- Holds two overtravel switches beside a sliding plate, on a 5 mm tray wall. Datum: the wall's outer face and upper edge.
- A 6 mm pin of soft polyurethane on the plate, which bends once a switch's lever is fully pressed, sticks out to 2 mm beyond the face, 46.5 mm above the edge, and moves ±21 mm along the wall. The plate's side is 19 mm behind the face; fixtures may overhang from 63 mm up.
- Two M5 threads in the wall, 50.8 mm apart, 15 mm below the edge, centred on the pin's middle position.
- Rubber trim on the edge: 3 mm up, 10 mm down, 2 mm proud.
- Switches: 27.8 × 15.9 × 10.3 mm, each with two M3 screws, to be set to open at ±15 mm.
- One M10 panel socket, and two M4 clips to hold wires away from the levers.
- Oil mist, vibration. 25 a year.

The switches must sit above the trim, next to the plate and below any fixture. I mill one block of 6061, 102 × 76 × 22 mm, open toward the plate. It ends 3 mm from the plate and 7 mm below the fixtures. Folded sheet would need brackets for the switches and the clips.

A 6 mm tab lies on the wall. Above it the back is cut to 3.5 mm, which clears the trim by 0.5 mm. The pocket has 3 mm walls and 4.5 mm corners for a short cutter.

Setting is by slots: 6 mm of shift for the housing, to centre it, and 3 mm for each switch. A 45 × 13 mm window shows the pin while the housing is centred.

Between the switch bays a ledge is left standing, level with the switches' backs. Its two M4 holes are blind and hold the clips, so the wires pass behind the levers. The socket goes through one end wall. There is also a 4 mm vent. Black anodising finishes it.

The part in build123d (millimetres):

```python
"""Switch housing.

The origin is the middle of the window, on the housing's outer face: 6 mm out from the wall's
outer face and 45 mm above its edge. x runs along the wall, y up, z away from the plate.
"""

from build123d import *

SIGNS = (1, -1)
CLEAR = {3: 3.4, 5: 5.5, 6: 6.6, 8: 9, 10: 11, 16: 17.5}  # clearance holes, ISO 273
BOX_W, BOX_H, BOX_T, BOX_TOP, BOX_WALL, BOX_R = 102, 76, 22, 11, 3, 4.5
BOX_TAB, BOX_WEB, BOX_STEP, BOX_NOTCH = 6, 3.5, -41, 14.5  # the tab lies on the wall, the notch clears the trim
BOX_SCREWS = [(-25.4, -60), (25.4, -60)]
BOX_SET = 6  # slots under the washers let the switches be centred between the hard stops
BOX_VENT, BOX_VENT_D = (0, -23), 4
WINDOW_L, WINDOW_W = 45, 13
SWITCH_X, SWITCH_Y = 29, -16
SWITCH_SET = 3  # slots under the washers let each switch be set to open 15 from the middle
V3_HOLES = (22.2, 10.3)
SOCKET_AT, SOCKET_HOLE = (BOX_W / 2, -13, -15.5), 10.2  # for the shaker's interlock lead
LEDGE_W, LEDGE_TOP, LEDGE_Z = 26, -15, -13  # level with the switches' backs, it carries the wires past their levers
CLIP_X = 7.5
CLIP_Y = -18
CLIP_DRILL = 10
CLIP_ARM = 9.5
SWITCH_SCREWS = [(s * (SWITCH_X + k * V3_HOLES[1] / 2), SWITCH_Y + k * V3_HOLES[0] / 2) for s in SIGNS for k in SIGNS]
POCKET_W, POCKET_H, POCKET_TOP = BOX_W - 2 * BOX_WALL, BOX_TOP - BOX_STEP - 2 * BOX_WALL, BOX_TOP - BOX_WALL
BAYS = [*[(s * (POCKET_W + LEDGE_W) / 4, (POCKET_W - LEDGE_W) / 2, POCKET_H) for s in SIGNS],  # for the switches: middle, width, height
        (0, LEDGE_W + 4 * BOX_R, POCKET_TOP - LEDGE_TOP)]  # for the trip pin
CLIP_SCREWS = [(s * CLIP_X, CLIP_Y - CLIP_ARM) for s in SIGNS]

top = (Align.CENTER, Align.MAX)
with BuildPart() as housing:
    with BuildSketch(), Locations((0, BOX_TOP)):
        Rectangle(BOX_W, BOX_H, align=top)
    extrude(amount=-BOX_T)
    for left, height in ((BOX_TAB, BOX_H), (BOX_WEB, BOX_NOTCH)):
        with BuildSketch(Plane.XY.offset(-left)), Locations((0, BOX_STEP)):
            Rectangle(BOX_W, height, align=top)
        extrude(amount=-BOX_T, mode=Mode.SUBTRACT)
    with BuildSketch(Plane.XY.offset(LEDGE_Z)), Locations((0, POCKET_TOP)):
        RectangleRounded(POCKET_W, POCKET_H, BOX_R, align=top)
    extrude(amount=-BOX_T, mode=Mode.SUBTRACT)
    with BuildSketch(Plane.XY.offset(-BOX_WALL)):
        for u, width, height in BAYS:
            with Locations((u, POCKET_TOP)):
                RectangleRounded(width, height, BOX_R, align=top)
    extrude(amount=-BOX_T, mode=Mode.SUBTRACT)
    with Locations([Location((*p, LEDGE_Z), (180, 0, 0)) for p in CLIP_SCREWS]):
        Hole(4 / 2, CLIP_DRILL)
    with BuildSketch():
        SlotOverall(WINDOW_L, WINDOW_W)
        with Locations(BOX_SCREWS):
            SlotCenterToCenter(BOX_SET, CLEAR[5])
        with Locations(SWITCH_SCREWS):
            SlotCenterToCenter(SWITCH_SET, CLEAR[3])
    extrude(amount=-BOX_TAB, mode=Mode.SUBTRACT)
    with Locations(BOX_VENT):
        Hole(BOX_VENT_D / 2)
    with Locations(Location(SOCKET_AT, (0, 90, 0))):
        Hole(SOCKET_HOLE / 2, BOX_WALL)

result = housing.part
```
